- This part links two forks of different size near the end of a hand-posed display snake.
- Origin: the larger fork's pin, along Z, with a 4 mm sleeve. The smaller fork's pin is at x = 29 mm, along Y, with a 3 mm sleeve.
- Larger fork: 26 mm square, slot 11 mm wide, ending 13 mm behind its pin.
- Smaller fork: 24 mm square, slot 10 mm wide, ending 12 mm behind its pin.
- Both forks are rift-sawn maple. Their noses are round about the pin, with a radius of half the width; their long edges have a 3 mm radius.
- Spring-loaded cheeks grip this part; the hinges should slip at about 0.75 and 0.5 N m.
- Each fork must stop at ±60° and take a 3 N m push by hand there.
- The body tapers here, so stay under 30 mm square.
- Humidity changes with the seasons, indoors. Yearly need: 40.

The two forks need two different tongues: 11.02 mm thick with a 10 mm end radius, and 10.02 mm thick with a 9 mm end radius. Each is 0.02 mm thicker than its slot, because a loose tongue would let the stiff cheeks take up the spring force. Both stop 3 mm short of the slot root. Recesses of 14 and 8 mm diameter confine the rubbing to the rims.

I mill the part from rift-sawn maple, so that both tongues swell with the forks, and sand the tongues to fit. Flat-sawn maple won't do: it swells about twice as much along the growth rings as across them, which would loosen or jam a tongue.

The collar is 29 mm square, 3 mm wider than the larger fork. Its ears give each stop about 50 mm² of contact at a lever of some 6.5 mm. At 10 MPa, where maple dents across the grain, that is about 3.2 N m at the larger fork and 3.4 N m at the smaller, so both stops take the push even if a dry winter leaves no friction. The cost is a visible bulge in the taper. A 27 mm collar would be sleeker, but its ears take only about 2.4 N m: it just meets the push with the friction as set, and falls short in a dry winter, by about 0.6 N m if no friction is left.

CAD program (CadQuery, mm):

```python
"""Neck coupler."""

import cadquery as cq
from math import acos, atan2, cos, hypot, radians, sin


class Link:
    def __init__(self, width, slot, root, window, relief, sleeve):
        self.width = width  # square, and twice the radius of the noses
        self.slot = slot  # the tongue is sanded to a push fit in its own fork
        self.root = root  # how far the slot runs on behind the pin
        self.window = window  # from the tongue's end to the root of the slot
        self.relief = relief  # shallow recess in each face of the tongue, so that only its rim rubs
        self.sleeve = sleeve  # the plain outside, on which the tongue turns


class Coupler:
    def __init__(self, width, span, inner, outer):
        self.width = width
        self.span = span  # pin to pin
        self.inner = inner  # the link on the side of the middle
        self.outer = outer


UPPER_LINK = Link(26, 11, 13, 3, 14, 4)
NECK_LINK = Link(24, 10, 12, 3, 8, 3)
NECK_COUPLER = Coupler(29, 29, UPPER_LINK, NECK_LINK)  # wide enough for the ears to take 3 N m at each stop without friction
SWING = 60  # each way from straight; then the link's flank lies flat on the ears of its seats
SEAT_GAP = 0.5  # from a nose to its round seat, which centres the fork to within the lead-in of the tongue's hole
PIN_PLAY = 0.2  # pin holes over the sleeve
TONGUE_LEAD = 0.5  # lead-in of the tongue's hole
PUSH_FIT = 0.02  # a fitted tongue is this much thicker than its own slot, within 0.01: it pushes in by hand
RELIEF_DEPTH = 0.5


def seat_radius(link):
    return link.width / 2 + SEAT_GAP


def ear(link, y):
    """How far behind the pin an ear's flat lies, at y from the coupler's axis: it follows the link's flank at SWING."""
    return (link.width / 2 - y * cos(radians(SWING))) / sin(radians(SWING))


def lip(link):
    """From the coupler's axis to where an ear's flat meets the round seat."""
    return seat_radius(link) * sin(radians(90 - SWING) + acos(link.width / 2 / seat_radius(link)))


def tongue_radius(link):
    return link.root - link.window


def tongue_thickness(link):
    """As fitted."""
    return link.slot + PUSH_FIT


def pin_hole(link):
    return link.sleeve + PIN_PLAY


def tongue_planes(coupler):
    """A plane on each pin: z along the pin toward the screw, x toward the tongue's end."""
    return cq.Plane((0, 0, 0), (-1, 0, 0), (0, 0, 1)), cq.Plane((coupler.span, 0, 0), (1, 0, 0), (0, 1, 0))


def tongue_tangent(link, width):
    """Where the flank that starts at the collar's corner meets the tongue's round end."""
    radius, corner = tongue_radius(link), (-ear(link, width / 2), width / 2)
    angle = atan2(corner[1], corner[0]) - acos(radius / hypot(*corner))
    return radius * cos(angle), radius * sin(angle)


coupler = NECK_COUPLER

half = coupler.width / 2
part = (  # collar
    cq.Workplane("YZ")
    .workplane(offset=ear(coupler.inner, half))
    .rect(coupler.width, coupler.width)
    .extrude(coupler.span - ear(coupler.inner, half) - ear(coupler.outer, half))
)
for plane, link in zip(tongue_planes(coupler), (coupler.inner, coupler.outer)):
    face, bore = tongue_thickness(link) / 2, pin_hole(link)
    tip_x, lip_x, lip_y = -ear(link, half), -ear(link, lip(link)), lip(link)
    tangent_x, tangent_y = tongue_tangent(link, coupler.width)
    tongue = (
        cq.Workplane(plane)
        .moveTo(tangent_x, tangent_y)
        .lineTo(tip_x, half)
        .lineTo(tip_x, -half)
        .lineTo(tangent_x, -tangent_y)
        .threePointArc((tongue_radius(link), 0), (tangent_x, tangent_y))
        .close()
        .extrude(face, both=True)
    )
    part = part.union(tongue)
    for direction in (1, -1):
        side = cq.Workplane(cq.Plane(plane.origin, plane.xDir, plane.zDir * direction))
        rim = side.workplane(offset=face)
        floor = side.workplane(offset=face - RELIEF_DEPTH)
        part = (
            part
            # seat for the fork's nose, between two ears
            .copyWorkplane(rim)
            .circle(seat_radius(link))
            .cutBlind(half)
            .copyWorkplane(rim)
            .polyline([(tip_x, half), (lip_x, lip_y), (lip_x, -lip_y), (tip_x, -half)])
            .close()
            .cutBlind(half)
            # relief inside the rubbing rim
            .copyWorkplane(rim)
            .circle(link.relief / 2)
            .cutBlind(-RELIEF_DEPTH)
            # pin hole
            .copyWorkplane(floor)
            .cskHole(bore, bore + 2 * TONGUE_LEAD, 90, depth=face)
        )

result = part
```
